A gripper jaw carries the user's finger and slides 3 mm on two rows of four 3 mm balls, 8.4 mm apart, in a channel 8.4 mm wide. Heights count from the ball centres and lengths from the end that meets the other jaw: the channel floor is 2.7 mm below, a lever's 3.97 mm ball end pushes at height zero, 8.5 mm along, two M3 finger screws run along the travel at 8.7 and 15.7 mm up, the finger's inner seat is 7.45 mm along, and a 1.5 mm pin stands 1.6 mm out of the floor, 13 mm along when the jaw is open. A 0.3 mm plate with an M1.6 screw shuts the balls in at each end; the jaw takes 52 N lengthways at 18.7 mm up or 84 N straight out, may be 18 mm long, and 10,000 are needed a year.

At 10,000 a year, a T-shaped piece with a blind pocket, a slot and end seats pays for a metal injection mould. I use 420 stainless, then tap and harden it and grind the raceways, pocket and post.

The base is 15.4 mm long. Its seats leave 13.8 mm of track for 12 mm of balls, and the row needs 1.5 mm to roll.

The post is 5 × 8 mm. Its weakest section is at the lower M3 hole: 52 × 10 / (5 × 5²/6) = 25 MPa. The 5 mm therefore serves the finger threads more than strength.

The pocket is ground to 4 mm for a depth of 3.6 mm. Below that a 3.8 mm core stays as moulded, so the wheel never reaches the floor. A slot in the underside, open at the outer end, lets the pin stop the jaw just past its open position.

The part in build123d (millimetres):

```python
"""Jaw. Origin: the underside at the inner end, 2.4 below the ball centres. X runs up, Z along the travel."""

from math import cos, radians, sin, tan
from build123d import *

M1_6 = (1.6, 0.35, 1.25)
M3 = (3, 0.5, 2.5)
DRILL_ANGLE = 118
TAP_RUN_OUT = 2  # pitches of drilled hole under a blind thread
LEAD_IN = 0.3  # at mouths and ends that are fitted together
BODY_LENGTH = 42.5
PIVOT_Z = 10
GUIDE_HEIGHT = 7.5
BALL_D = 3
BALL_X, BALL_Y = 47.6, 4.2  # the loose row has 1.8 of free track, and rolls 1.5 along it
ARCH_R, CONTACT_ANGLE = 1.6, 45
RACE_RELIEF, RACE_RELIEF_WIDTH = 0.1, 1.3  # root and lips stand clear of the ball, and hold the grease
RACE_MOUTH_D = 3.8  # lead-in for the balls at each end of a raceway
STOP_PIN_D, STOP_PIN_LENGTH, STOP_PIN_Z = 1.5, 4, 16  # keeps a jaw in the guide while that is off the body
STOP_PIN_PLAY, STOP_PIN_ROOM = 0.25, 0.5  # in the open jaw's slot: round the pin, and over its tip
JAW_TRAVEL = 3
JAW_GAP = 20.9  # between the posts, open
BASE_GAP = 2 * JAW_TRAVEL  # between the bases, open; they meet when closed
BASE_LENGTH = 15.4
BASE_PROUD = 1.8
BASE_HEIGHT = 6.6
JAW_WIDTH = 8
POST_THICK = 5
POST_LENGTH = 15.5
POST_TIP_CHAMFER = 0.1
FINGER_HOLE_TIP, FINGER_HOLE_PITCH = 4, 7  # M3 for the user's fingers
POCKET_D, POCKET_DEPTH, POCKET_MOUTH = 4, 3.6, 0.7  # the mouth clears the lever's neck
POCKET_CORE_D, POCKET_FLOOR = 3.8, 4.8  # left as moulded, so that the wheel stops short of the floor
PLATE_SCREW_X = 4.5  # above the jaw's underside
PLATE_THREAD_DEPTH = 2.75
OUTER_SEAT, INNER_SEAT = 0.6, 1  # depths of the stop plates' seats
SEAT_LEDGE, SEAT_R = 4.3, 1.7
BALL_END_Z = PIVOT_Z + JAW_TRAVEL / 2
JAW_X = BODY_LENGTH + GUIDE_HEIGHT + BASE_PROUD - BASE_HEIGHT
JAW_HEIGHT = BASE_HEIGHT + POST_LENGTH
POST_Z = (JAW_GAP - BASE_GAP) / 2
POCKET_Z = BALL_END_Z - BASE_GAP / 2
RACE_X = BALL_X - JAW_X
JAW_RACES = [(RACE_X, i * BALL_Y) for i in (1, -1)]
CONTACTS = [(i * sin(radians(CONTACT_ANGLE)), k * cos(radians(CONTACT_ANGLE))) for i in (1, -1) for k in (1, -1)]
JAW_TRACK = (INNER_SEAT, BASE_LENGTH - OUTER_SEAT)
FINGER_HOLES = [JAW_HEIGHT - FINGER_HOLE_TIP - k * FINGER_HOLE_PITCH for k in range(2)]
UP = (Align.CENTER, Align.CENTER, Align.MIN)


def point_length(d):
    """The height of a twist drill's point."""
    return d / 2 / tan(radians(DRILL_ANGLE / 2))


def drilled_depth(thread, depth):
    """How deep the tap drill's full diameter goes under a blind thread."""
    return depth + TAP_RUN_OUT * thread[1]


def turned(profile):
    """A solid of revolution about Z from (radius, z) corners."""
    with BuildPart() as solid:
        with BuildSketch(Plane.XZ):
            with BuildLine():
                Polyline(*profile, close=True)
            make_face()
        revolve(axis=Axis.Z)
    return solid.part


def tapped_hole(thread, depth):
    """A blind tapped hole that goes down from z = 0."""
    major, _, core = thread
    drilled = drilled_depth(thread, depth)
    return turned([(0, 0), (major / 2, 0), (major / 2, -depth), (core / 2, -depth), (core / 2, -drilled), (0, -drilled - point_length(core))])


def at(origin, normal):
    """A place on a face, with Z along its outward normal."""
    return Plane(origin=origin, z_dir=normal).location


def ball_track(stock=0):
    """The section round a ball: four arcs that touch it at the contact angle, with reliefs between them. Stock is left on the arcs."""
    offset, across = ARCH_R - BALL_D / 2, BALL_D + 2 * RACE_RELIEF
    with BuildSketch() as track:
        Rectangle(across, across)
        for x, y in CONTACTS:
            with Locations((-offset * x, -offset * y)):
                Circle(ARCH_R - stock, mode=Mode.INTERSECT)
        Rectangle(across, RACE_RELIEF_WIDTH)
        Rectangle(RACE_RELIEF_WIDTH, across)
    return track.sketch


def raceways(centres, start, end, stock=0):
    """The room of two rows of balls along Z, with a lead-in at each end."""
    mouth, inner = RACE_MOUTH_D / 2, BALL_D / 2 - LEAD_IN
    with BuildPart() as room:
        with BuildSketch(Plane.XY.offset(start)):
            with Locations(*centres):
                add(ball_track(stock))
        extrude(amount=end - start)
        with Locations(*[at((x, y, z), (0, 0, k)) for x, y in centres for z, k in ((start, 1), (end, -1))]):
            Cone(mouth, inner, mouth - inner, align=UP)
    return room.part


def jaw_outline(stock=0):
    """The jaw's T as (x, z); stock is left on both faces of the post."""
    inner, outer, c = POST_Z - stock, POST_Z + POST_THICK + stock, POST_TIP_CHAMFER + stock
    return [(0, 0), (BASE_HEIGHT, 0), (BASE_HEIGHT, inner), (JAW_HEIGHT - c, inner), (JAW_HEIGHT, inner + c), (JAW_HEIGHT, outer - c),
            (JAW_HEIGHT - c, outer), (BASE_HEIGHT, outer), (BASE_HEIGHT, BASE_LENGTH), (0, BASE_LENGTH)]


def plate_seat():
    """The seat of a stop plate in a jaw's end; its ledge keeps the plate from turning."""
    with BuildSketch() as seat:
        Rectangle(SEAT_LEDGE, JAW_WIDTH, align=(Align.MIN, Align.CENTER))
        Rectangle(PLATE_SCREW_X, 2 * SEAT_R, align=(Align.MIN, Align.CENTER))
        with Locations((PLATE_SCREW_X, 0)):
            Circle(SEAT_R)
    return seat.sketch


def stop_pin_slot():
    """The stop pin's way in a jaw's underside; it is open at the outer end."""
    r = STOP_PIN_D / 2 + STOP_PIN_PLAY
    with BuildPart() as slot:
        with BuildSketch(Plane.YZ):
            with Locations((0, STOP_PIN_Z - BASE_GAP / 2)):
                Circle(r)
                Rectangle(2 * r, BASE_LENGTH + BASE_GAP / 2 - STOP_PIN_Z, align=(Align.CENTER, Align.MIN))
        extrude(amount=BODY_LENGTH + STOP_PIN_LENGTH + STOP_PIN_ROOM - JAW_X)
    return slot.part


with BuildPart() as jaw:
    with BuildSketch(Plane.XZ):
        Polygon(*jaw_outline(), align=None)
    extrude(amount=JAW_WIDTH / 2, both=True)
    chamfer(jaw.edges().group_by(Axis.X)[-1].filter_by(Axis.Z), POST_TIP_CHAMFER)
    add(raceways(JAW_RACES, *JAW_TRACK), mode=Mode.SUBTRACT)
    add(stop_pin_slot(), mode=Mode.SUBTRACT)
    extrude(plate_seat(), amount=INNER_SEAT, dir=(0, 0, 1), mode=Mode.SUBTRACT)
    extrude(Pos(Z=BASE_LENGTH) * plate_seat(), amount=OUTER_SEAT, dir=(0, 0, -1), mode=Mode.SUBTRACT)
    with Locations(at((PLATE_SCREW_X, 0, INNER_SEAT), (0, 0, -1)), at((PLATE_SCREW_X, 0, BASE_LENGTH - OUTER_SEAT), (0, 0, 1))):
        add(tapped_hole(M1_6, PLATE_THREAD_DEPTH), mode=Mode.SUBTRACT)
    # Pocket for the lever's ball end
    with Locations(at((0, 0, POCKET_Z), (-1, 0, 0))):
        CounterSinkHole(POCKET_D / 2, POCKET_D / 2 + POCKET_MOUTH, POCKET_DEPTH, 90)
        Hole(POCKET_CORE_D / 2, POCKET_FLOOR)
    with Locations(*[(x, 0, POST_Z) for x in FINGER_HOLES]):
        Cylinder(M3[0] / 2, POST_THICK, align=UP, mode=Mode.SUBTRACT)

result = jaw.part
```
